- Closes the lower end of a worm's housing and holds the worm's bearings in.
- Housing end: a flat face 38 x 60 mm, with a 32 mm bore in its middle and four M3 threads on a 30 x 27 mm rectangle about the bore's axis.
- In the bore, flush with the face, lies a shim ring 22 x 32 mm. Behind it is a ball bearing whose outer ring reaches in to 27 mm diameter. Its inner ring turns with the worm and must not be touched.
- Thrust: up to 2,076 N outward, when a knock on the flipper slips its torque limiter: 75 N m on a worm wheel of 36.1 mm pitch radius.
- It comes off when the shim is changed to set the end play.
- 20 a year.

All the thrust arrives through the bearing's outer ring, so the cap only has to cover that ring and reach its screws. A flat plate does it: laser-cut 6061, 38 mm square with 2 mm corners and 3 mm thick, with no machining. The end play is set by the shim, so the cap needs no exact step or spigot.

The centre is open, 27 mm in diameter. That matches the inside of the outer ring, which is therefore backed over its full width, while the turning inner ring faces a hole.

Four M3 screws share the 2,076 N, 519 N each. They sit some 4 mm outside the loaded ring, but beside the bore the plate is only 5.5 mm wide. From the middle, the screws lie 15 mm off and the half ring's load 9.4 mm, so half the thrust bends the plate with 1,038 N x 5.6 mm = 5.8 N m. The two strips beside the bore carry only a part of that. The plate can't tilt at the screws, because its edges, 4 mm beyond them, press on the housing's face. It works as a beam 30 mm long, held at both ends: 5.8 N m x 5.6 / 30 = 1.1 N m in the middle, or about 66 MPa in the strips, and the other 4.7 N m at the screws. Counting only 5.5 mm of plate to each side of a screw, less its hole, that is about 210 MPa. 6061-T6 yields at 276 MPa, so 3 mm is enough.

The push of the edges comes on top of the screws' load: 4.7 N m / 4 mm = 1,180 N a side. Each screw then pulls about 1,110 N, or 220 MPa on the thread's stress area, where stainless A2-70 yields at 450 MPa.

CAD program (build123d, mm):

```python
"""Worm cap."""

from build123d import *

CLEAR = {3: 3.4, 4: 4.5, 5: 5.5, 6: 6.6}
BLOCK_W = 38
BLOCK_BORE = 27
END_PLATE_T = 3
END_PLATE_SCREWS = (30, 27)
END_PLATE_CORNER = 2


def grid(size, at=(0, 0)):
    return [(at[0] + a * size[0] / 2, at[1] + b * size[1] / 2) for a in (-1, 1) for b in (-1, 1)]


def circles(points, d):
    with Locations(*points):
        Circle(d / 2, mode=Mode.SUBTRACT)


END_SCREWS = grid(END_PLATE_SCREWS)
bore = BLOCK_BORE

with BuildPart() as plate:
    with BuildSketch():
        RectangleRounded(BLOCK_W, BLOCK_W, END_PLATE_CORNER)
        circles([(0, 0)], bore)
        circles(END_SCREWS, CLEAR[3])
    extrude(amount=END_PLATE_T)

result = plate.part
```
